- Carries two contact pads of a gripper that clamps a 200 mm wafer by its rim and turns it over.
- Datum: wafer centre; x toward the jaw, y across, z from the jaw's face toward the wafer.
- Jaw: flat face, y −29 to 29, from x 85 outward, with M3 threads at x 92, y ±7 and ±17. Screws enter from the wafer's side.
- Pads: at 29° either side of x, each 14 mm wide, from 4 mm inside the rim to 8.5 mm outside it. Their feet lie at z 4. Each has two M2 threads, 5.5 mm outside the rim and 3 mm either side of its middle.
- Load: up to 20 N on each pad, toward the jaw.
- It turns with the head, so mass counts. Clean room: no dust.
- 160 a year.

The pads' feet set the thickness at 4 mm. What remains is to find a light, stiff material. G10 weighs 1.85 g/cm³ against 2.7 for aluminium, and a flat outline can be cut straight from plate. The cut edges are sealed, because they would shed glass dust.

Each pad load acts at y 48.5, 19.5 mm beyond the edge of the jaw's face. On a section 15.5 × 4 mm that gives 6 × 390 / (15.5 × 4²) = 9.4 MPa, far below what the laminate carries.

The middle is a plain strip from x 84 to 99.5. The ends are cut along the pads' own edges, so the pads lie flush and no ledge sticks out. Over all it is 117 mm long. Both sets of screws are countersunk: the M3 from the wafer's side, the M2 from behind, so that no head stands out.

The part in OpenSCAD (millimetres):

```openscad
// Jaw bar. Origin in the middle of its inner edge; the pads lie on top, flush with its ends.

$fn = 96;
eps = 0.01;

WAFER_D = 200;  // SEMI M1 wafer, 0.725 thick
WAFER_R = WAFER_D / 2;
CLEAR = [[2, 2.4], [3, 3.4]];
SINK = 2.24;  // an ISO 10642 head, in diameters
BAR_T = 4;
BAR_IN = 84;
BAR_W = 15.5;
BAR_SCREW_X = 92;
BAR_SCREWS = [-17, -7, 7, 17];
// radial sizes from the wafer's rim
PAD_ANGLE = 29;
PAD_W = 14;
PAD_IN = -4;
PAD_OUT = 8.5;
PAD_SCREWS = [[5.5, -3], [5.5, 3]];
INNER_R = 3.5;

// A point of the upper pad, given from the pad's origin, in the bar's frame.
function pad_point(x, y) = [
    (WAFER_R + x) * cos(PAD_ANGLE) - y * sin(PAD_ANGLE) - BAR_IN,
    (WAFER_R + x) * sin(PAD_ANGLE) + y * cos(PAD_ANGLE)
];

lean = tan(PAD_ANGLE);
tip = pad_point(PAD_OUT, PAD_W / 2);
nose = pad_point(PAD_IN, PAD_W / 2);
half = [
    [BAR_W, tip.y - (BAR_W - tip.x) / lean],
    tip,
    nose,
    [0, nose.y + nose.x / lean]
];

module outline() {
    // rounds the two inner corners only
    offset(r = -INNER_R)
        offset(delta = INNER_R)
            polygon(concat(half, [for (i = [3:-1:0]) [half[i].x, -half[i].y]]));
}

// A countersunk hole through the bar, down from the origin.
module countersunk(size) {
    sink_r = SINK * size / 2;
    translate([0, 0, -BAR_T - eps])
        cylinder(h = BAR_T + 2 * eps, d = lookup(size, CLEAR));
    translate([0, 0, -sink_r])
        cylinder(h = sink_r + eps, r1 = 0, r2 = sink_r + eps);
}

// Puts children at a pad's origin, on the wafer's rim.
module pad_place(side) {
    translate([-BAR_IN, 0, 0])
        rotate([0, 0, side * PAD_ANGLE])
            translate([WAFER_R, 0, 0])
                children();
}

module bar() {
    difference() {
        linear_extrude(BAR_T) outline();

        for (y = BAR_SCREWS)
            translate([BAR_SCREW_X - BAR_IN, y, BAR_T])
                countersunk(3);

        for (side = [-1, 1], p = PAD_SCREWS)
            pad_place(side)
                translate([p.x, p.y, 0])
                    rotate([180, 0, 0])
                        countersunk(2);
    }
}

bar();
```
